This part carries the motor, potentiometer and gears of a tiny servo; covers close it above and below. Datum: centre of the plan, z up from the lower rim. 200,000 a year.

- Passes a 16.4 x 8.4 mm cut-out; upper rim at z 6.8.
- Motor from below at x -3.83: 6 mm can, face at z 5.7, nose 2.3 x 0.2. Its 2 mm pinion passes through.
- Potentiometer from below at x 3.9: 6 mm across, face at z 5.9, bush 2 x 0.6, tab 3.2 wide toward +x.
- Upright 0.7 mm gear pin at x 0, foot at z 4.8.
- Gear A on the pin, underside at z 6.65, 6.5 mm across.
- Gear B above the potentiometer, underside at z 7.5; it brings down 30 N.
- Board 7.8 x 6.6 mm centred at x 3.3, top face at z 1.8. Its two corners at +x are notched 1.25 x 1.35 mm round the screws' posts.
- The bottom cover reaches in along both side walls, 0.9 mm wide each time: tongues at x -5.55 up to z 1, and props under the board at x 0 and 5.55.
- Four 0.8 mm screws pass at x ±6.85, y ±2.85.
- The top cover's inside is 14.8 x 6.8 mm.
- ABS doesn't fill under 0.9 mm here.

A 6.5 mm gear in an 8 mm body leaves little for walls, so I mould this in PA6 at 0.6 mm, which ABS wouldn't fill. The room is cored from below with 0.5° of draft, and a deck closes it at the top.

Motor and potentiometer each get a 6.1 mm pocket with four crush ribs at 5.9 mm. The ribs take up the scatter of the bought cans without straining the whole wall. Two ribs key the potentiometer's tab. The pin is pressed into a blind hole with three flats, which grip it 0.05 mm deep each.

Gear A turns in a shallow well on a 0.15 mm boss. Gear B rests on a crescent wall of 220°: a full ring would run into wheel A, which passes 0.65 mm from B's axis. The crescent has 3.1 mm², so 30 N gives 10 MPa on average.

Corner posts take the screws, ledges stop the board, and six lips 0.4 mm high locate the top cover.

The part in CadQuery (millimetres):

```python
"""Middle case. Here z = 0 is 3.3 mm below the lower rim, so every height is 3.3 more than in the brief."""

import math
import cadquery as cq

LENGTH, WIDTH, CORNER_R = 16, 8, 0.5
LOWER_SEAM = 3.3
UPPER_SEAM = 10.1
WALL, RIB, DRAFT, INNER_CORNER_R = 0.6, 0.5, 0.5, 0.25
EDGE_R = 0.15
LIP_PLAY, TONGUE_PLAY = 0.02, 0.05  # a side
POCKET_PLAY, PILOT_PLAY = 0.1, 0.02  # on the diameter
CRUSH, RIB_RELIEF = 0.1, 0.06  # on the diameter: tight over crush ribs, free between them
TONGUE_W = 0.9
LIP_H, LIP_GAP = 0.4, 6.4  # the deck's lips and the opening that wheel A turns in
LEAD_IN = 0.15
SCREW_D = 0.8
SCREW_INSET = 1.15
MIDDLE_POST_R = 0.8
SCREWS = [(sx * (LENGTH / 2 - SCREW_INSET), sy * (WIDTH / 2 - SCREW_INSET)) for sx in (-1, 1) for sy in (-1, 1)]
TONGUE_X = LENGTH / 2 - SCREW_INSET - MIDDLE_POST_R - TONGUE_PLAY - TONGUE_W / 2
MESH_1 = (0.15, 9, 42)  # module, pinion, wheel
MESH_4 = (0.3, 7, 19)
FACE_A = 0.6
WHEEL_GAP = 0.25
GEAR_BOSS_H = 0.15


def centres(module, pinion, wheel):
    return module * (pinion + wheel) / 2


OUTPUT_X = 3.9
PIN_X = OUTPUT_X - centres(*MESH_4)
MOTOR_X = PIN_X - centres(*MESH_1)
DECK = 9.8  # the gear deck lies in a shallow well under the upper seam
DECK_UNDER = DECK - WALL
GEAR_A_Z = DECK + GEAR_BOSS_H
GEAR_B_Z = GEAR_A_Z + FACE_A + WHEEL_GAP
PIN_D, PIN_L, PIN_TOP, PIN_BOSS_D = 0.7, 8.5, 16.6, 1.7
MOTOR_D = 6
NOSE_D = 2.3
MOTOR_SEAT_L, MOTOR_PAD_H, CRUSH_RIB_PITCH = 3.0, 0.2, 3.0
MOTOR_Z = DECK_UNDER - MOTOR_PAD_H
POT_D = 6
POT_H = 2.5
POT_BUSH_D = 2.0
POT_TAB_W = 3.2
POT_Z = DECK_UNDER - POT_H
CRESCENT_R, CRESCENT_ANGLE = 1.05, 220  # the wall that gear B rests on
BOARD_T = 0.8
BOARD_Z = 4.3
LEDGE = 0.55
TAPER = math.tan(math.radians(DRAFT))


def level(z, x=0.0):
    return cq.Workplane("XY", origin=(x, 0, z))


def polar(r, degrees):
    return r * math.cos(math.radians(degrees)), r * math.sin(math.radians(degrees))


def rounded(length, width, r):
    return cq.Sketch().rect(length, width).vertices().fillet(r)


def outline(inset=0.0):
    """The case's plan, set in from the outside."""
    return rounded(LENGTH - 2 * inset, WIDTH - 2 * inset, max(CORNER_R - inset, INNER_CORNER_R))


def turned(points, x=0.0):
    """A solid of revolution about the upright axis at x, from (radius, z) points."""
    return cq.Workplane("XZ", origin=(x, 0, 0)).polyline(points).close().revolve(360, (0, 0, 0), (0, 1, 0))


def corner_posts(r, root, end):
    """The screws' posts, which taper from z = root to radius r at z = end."""
    root_r = r + abs(end - root) * TAPER
    foot = rounded(2 * (SCREW_INSET + root_r), 2 * (SCREW_INSET + root_r), root_r)
    tip = rounded(2 * (SCREW_INSET + r), 2 * (SCREW_INSET + r), r)
    post = level(end).placeSketch(tip, foot.moved(cq.Location(cq.Vector(0, 0, root - end)))).loft(ruled=True)
    corners = cq.Workplane("XY").rarray(LENGTH, WIDTH, 2, 2)
    return corners.eachpoint(lambda loc: post.val().moved(loc))


def screw_holes(d, mouth, end, places=SCREWS):
    hole = bore(d, mouth, end, lead_in=LEAD_IN / 2)
    return cq.Workplane("XY").pushPoints(places).eachpoint(lambda loc: hole.val().moved(loc))


def bore(d, mouth, end, x=0.0, lead_in=LEAD_IN):
    """A bore from z = mouth to z = end with a lead-in at its mouth."""
    way = math.copysign(lead_in, end - mouth)
    return turned([(0, mouth), (d / 2 + lead_in, mouth), (d / 2, mouth + way), (d / 2, end), (0, end)], x)


def case_room():
    """The room under the deck."""
    room = level(LOWER_SEAM).placeSketch(outline(WALL)).extrude(DECK_UNDER - LOWER_SEAM, taper=DRAFT)
    return room.faces(">Z").edges().fillet(EDGE_R)


def wall_pads(z, x, width):
    """Pads from z up to the deck that stand against the inside of both side walls at x."""
    inner, outer = WIDTH / 2 - WALL - LEDGE, (WIDTH - WALL) / 2
    return level(z, x).rarray(1, inner + outer, 1, 2).rect(width, outer - inner).extrude(DECK_UNDER - z)


def pin_seat():
    """A blind hole with three flats, which the gear pin crushes"""
    foot = PIN_TOP - PIN_L
    flats = level(foot, PIN_X).polygon(3, (PIN_D - CRUSH) / math.cos(math.pi / 3)).extrude(GEAR_A_Z - foot)
    seat = level(foot, PIN_X).circle((PIN_D + RIB_RELIEF) / 2).extrude(GEAR_A_Z - foot).intersect(flats)
    mouth = [
        (0, GEAR_A_Z - LEAD_IN),
        ((PIN_D - 2 * CRUSH) / 2, GEAR_A_Z - LEAD_IN),
        ((PIN_D + 2 * CRUSH) / 2, GEAR_A_Z),
        (0, GEAR_A_Z),
    ]
    return seat.union(turned(mouth, PIN_X))


side_y, end_x = (WIDTH - WALL) / 2, (LENGTH - WALL) / 2
seat_z, board_top = DECK_UNDER - MOTOR_SEAT_L, BOARD_Z + BOARD_T
case = level(LOWER_SEAM).placeSketch(outline()).extrude(UPPER_SEAM - LOWER_SEAM, taper=DRAFT)

# Room under the deck, which leaves the screws' posts standing
case = case.cut(case_room().cut(corner_posts(MIDDLE_POST_R, UPPER_SEAM, LOWER_SEAM)))

# Six lips that locate the top cover
lip_inset = 1.5 * WALL + LIP_PLAY
post_x, post_y = (size / 2 - SCREW_INSET - MIDDLE_POST_R for size in (LENGTH, WIDTH))
case = case.union(
    level(UPPER_SEAM).rarray(LENGTH - 2 * lip_inset, 1, 2, 1).rect(WALL, 2 * post_y).extrude(LIP_H)
).union(
    level(UPPER_SEAM)
    .rarray(post_x + LIP_GAP / 2, WIDTH - 2 * lip_inset, 2, 2)
    .rect(post_x - LIP_GAP / 2, WALL)
    .extrude(LIP_H)
)
case = (
    case.faces(">Z")
    .edges()
    .filter(
        lambda e: abs(e.Center().x) > LENGTH / 2 - WALL - EDGE_R or abs(e.Center().y) > WIDTH / 2 - WALL - EDGE_R
    )
    .chamfer(LEAD_IN / 2)
)

# Wheel A turns in the deck's well
case = case.cut(level(DECK, PIN_X).circle(WIDTH / 2 - WALL).extrude(UPPER_SEAM - DECK))

# Thrust faces of gears A and B; gear B's 30 N reaches the deck through the crescent
case = case.union(level(DECK, PIN_X).circle(PIN_BOSS_D / 2).extrude(GEAR_BOSS_H))
crescent = (
    level(UPPER_SEAM, OUTPUT_X)
    .moveTo(*polar(CRESCENT_R + WALL, -CRESCENT_ANGLE / 2))
    .threePointArc(polar(CRESCENT_R + WALL, 0), polar(CRESCENT_R + WALL, CRESCENT_ANGLE / 2))
    .lineTo(*polar(CRESCENT_R, CRESCENT_ANGLE / 2))
    .threePointArc(polar(CRESCENT_R, 0), polar(CRESCENT_R, -CRESCENT_ANGLE / 2))
    .close()
    .extrude(GEAR_B_Z - UPPER_SEAM)
)
case = case.union(crescent)

# Partition with the pin's boss, and the ribs that key the potentiometer
case = (
    case.union(level(seat_z, PIN_X).circle(PIN_BOSS_D / 2 + LEAD_IN).extrude(MOTOR_SEAT_L))
    .union(level(seat_z, PIN_X).rect(RIB, 2 * side_y).extrude(MOTOR_SEAT_L))
    .union(
        level(seat_z, end_x - WALL)
        .rarray(1, POT_TAB_W + RIB + POCKET_PLAY, 1, 2)
        .rect(2 * WALL, RIB)
        .extrude(MOTOR_SEAT_L)
    )
)

# Pockets of motor and potentiometer, each with four crush ribs
for x, d, mouth in ((MOTOR_X, MOTOR_D, seat_z), (OUTPUT_X, POT_D, POT_Z)):
    crush_ribs = (
        level(mouth, x)
        .rarray(CRUSH_RIB_PITCH, 1, 2, 1)
        .rect(RIB, 2 * side_y)
        .extrude(DECK_UNDER - mouth)
        .cut(bore(d - CRUSH, mouth, DECK_UNDER, x, 2 * LEAD_IN))
    )
    case = case.cut(bore(d + POCKET_PLAY, seat_z, DECK_UNDER, x)).union(crush_ribs)

# Ledges that the board lies against
case = case.union(wall_pads(board_top, PIN_X, RIB))
case = case.union(wall_pads(board_top, TONGUE_X + LEAD_IN, TONGUE_W + 2 * LEAD_IN))

# Pad that the motor's face stops on
case = case.union(level(MOTOR_Z, MOTOR_X).circle(NOSE_D / 2 + WALL + LEAD_IN).extrude(MOTOR_PAD_H))

# Pilot holes of motor nose and potentiometer bush, and the screws' holes
case = (
    case.cut(bore(NOSE_D + PILOT_PLAY, MOTOR_Z, UPPER_SEAM, MOTOR_X, LEAD_IN / 2))
    .cut(bore(POT_BUSH_D + PILOT_PLAY, DECK_UNDER, UPPER_SEAM, OUTPUT_X))
    .cut(screw_holes(SCREW_D + POCKET_PLAY, LOWER_SEAM, UPPER_SEAM))
    .cut(pin_seat())
)

result = case
```
